Three shafts run inside one another along a robot's forearm to its wrist. This is the middle one. Datum: its rear end, lengths forward in mm.

- Rear: a gear with a 34 bore and a 6 mm keyway, from -2 to 28, fixes it lengthwise.
- Front: a socket with a 34 bore starts at 962 and is keyed to 1,000, again for a 6 mm key. The shaft must slide in it, and find it blind.
- A hardened seal sleeve is pressed on from 910 to 932.
- Outside it turns another tube with a 41.3 bore. Inside it turns a 22.2 bar with guide rings of 24.5, which run in this part's bore.
- Torque: 72 N m at peak, both ways. Speed: up to 1,520 rpm.
- Twist adds to the wrist's error, after a reduction of 51.
- Greased at the ends, dry between. 300 a year.

A drawn tube of 34.925 x 5 mm fits the space with little work: 3 mm clear outside, and a 24.9 bore for the guide rings. At 1,000 mm it reaches the end of the keyed socket.

Strength is no issue. At the seats 72 N m gives 72,000 / 5,470 = 13 MPa before the keyways' notch effect, so S355 is enough. Twist between the keys is about 0.46 degrees, or 0.5 arcmin after the reduction of 51.

The tube is sawn and both ends are ground to 33.98, which slides in the 34 bores. The front seat starts at 906, so it also takes the sleeve. Each end has a round-ended keyway for a 6 x 25 key. It is 3.5 deep and leaves 1 mm of wall above the bore; an 8 mm key would leave only half that. Key pressure is 4,240 N / (2.5 x 19) = 89 MPa. A cone, 1.5 high and 4 long, leads the front end into the socket.

The part in FreeCAD (millimetres):

```python
"""Drive tube 5. It lies along z, which points forward; its rear end, the brief's datum, is at z = 40."""

import FreeCAD as App
import Part
from FreeCAD import Vector

KEYWAY = {6: (6, 3.5, 2.8), 8: (7, 4, 3.3), 10: (8, 5, 3.3)}  # DIN 6885, by width: height, depth in the shaft, depth in the hub
SLIP = 0.04
SHAFT_NOSE = (1.5, 4)


def shaft_keyway(width, length, shaft, z):
    """The keyway of a DIN 6885 key on the +x side of a shaft along z. Form A has round ends."""
    height, depth, _ = KEYWAY[width]
    x = shaft / 2 - depth
    r = width / 2
    low, high = z - length / 2, z + length / 2
    a, b = Vector(x, -r, low + r), Vector(x, -r, high - r)
    c, d = Vector(x, r, high - r), Vector(x, r, low + r)
    slot = Part.Wire([
        Part.LineSegment(a, b).toShape(),
        Part.Arc(b, Vector(x, 0, high), c).toShape(),
        Part.LineSegment(c, d).toShape(),
        Part.Arc(d, Vector(x, 0, low), a).toShape(),
    ])
    return Part.Face(slot).extrude(Vector(2 * height, 0, 0))


def shaft(across, wall, start, hub_end, seat_start, end, seat):
    """A drawn tube that is ground to its seats at both ends; a cone leads its front end into the socket."""
    bore = across / 2 - wall
    outside = across / 2
    ground = (seat - SLIP / 2) / 2
    height, length = SHAFT_NOSE
    points = [
        (bore, start),
        (ground, start),
        (ground, hub_end),
        (outside, hub_end),
        (outside, seat_start),
        (ground, seat_start),
        (ground, end - length),
        (ground - height, end),
        (bore, end),
        (bore, start),
    ]
    section = Part.Face(Part.makePolygon([Vector(r, 0, z) for r, z in points]))
    return section.revolve(Vector(0, 0, 0), Vector(0, 0, 1), 360)


TUBE_5 = shaft(34.925, 5, 40, 72, 946, 1040, 34)
TUBE_5_KEYS = [shaft_keyway(6, 25, 34, 55), shaft_keyway(6, 25, 34, 1022)]

tube = TUBE_5
for keyway in TUBE_5_KEYS:
    tube = tube.cut(keyway)

result = tube
Part.show(result)
```
